- Closes the mouth of a wheel slot in a robot's round floor plate, and comes away with the door so that the wheel can be taken out.
- Datum: the plate's centre and underside.
- Floor plate: 5 thick, rim radius 216. The slot is 150 wide and open to the rim.
- Wheel: its rollers reach 189 from the centre, measured along the slot.
- Door: two bars stand with their feet level with the plate's top, each with an M4 thread 206 from the centre, 10° either side of the slot's middle.
- The underside is 42 above a wet concrete floor, and fitters handle the part.
- Loads: kicks and stones only.
- 60 a year, three per robot.

This piece completes the floor plate's rim, so it takes the plate's 5 mm thickness and 216 mm radius. It is laser-cut from 304 stainless sheet, which stands the wet without paint.

It is 149 mm wide, so 0.5 mm is free at each end and the door doesn't jam. The inner edge is straight, 193 mm from the centre, 4 mm clear of the turning rollers. That makes the sill 23 mm deep in the middle and just under 10 mm at its ends.

Two M4 screws hold it up against the door's bars. Their holes are countersunk from below, so nothing hangs down to catch on the floor, and about 10 mm of metal remains from each hole's centre to either edge. The part is tumbled after cutting, because hands meet its edges whenever a wheel is changed.

The model, in FreeCAD:

```python
"""Door sill."""

import math
import FreeCAD as App
import Part
from FreeCAD import Vector

CLEAR = {3: 3.4, 4: 4.5, 5: 5.5, 6: 6.6}  # ISO 273 medium clearance holes
SINK = 2.24  # ISO 10642 head, in thread diameters


def polar(radius, angle):
    return radius * math.cos(math.radians(angle)), radius * math.sin(math.radians(angle))


DISC_D = 432
FLOOR_T = 5
FACETS = 18
FACET = 360 / FACETS
UPRIGHT_R = 206
DOOR_PLAY = 0.5
WHEEL_SLOT = 150
SILL_Y = 193
SILL_HOLES = [polar(UPRIGHT_R, 90 + side * FACET / 2) for side in (-1, 1)]


def sill_blank():
    """The piece of the floor plate's rim that comes away with a wheel's door."""
    width = WHEEL_SLOT - 2 * DOOR_PLAY
    disc = Part.makeCylinder(DISC_D / 2, FLOOR_T)
    return disc.common(Part.makeBox(width, WHEEL_SLOT, FLOOR_T, Vector(-width / 2, SILL_Y, 0)))


sill = sill_blank()
sink_r = SINK * 4 / 2
for x, y in SILL_HOLES:
    sill = sill.cut(Part.makeCylinder(CLEAR[4] / 2, FLOOR_T + 2, Vector(x, y, -1)))
    # 90 degree countersink from below: as deep as its radius
    sill = sill.cut(Part.makeCone(sink_r, 0, sink_r, Vector(x, y, 0)))

result = sill
Part.show(result)
```
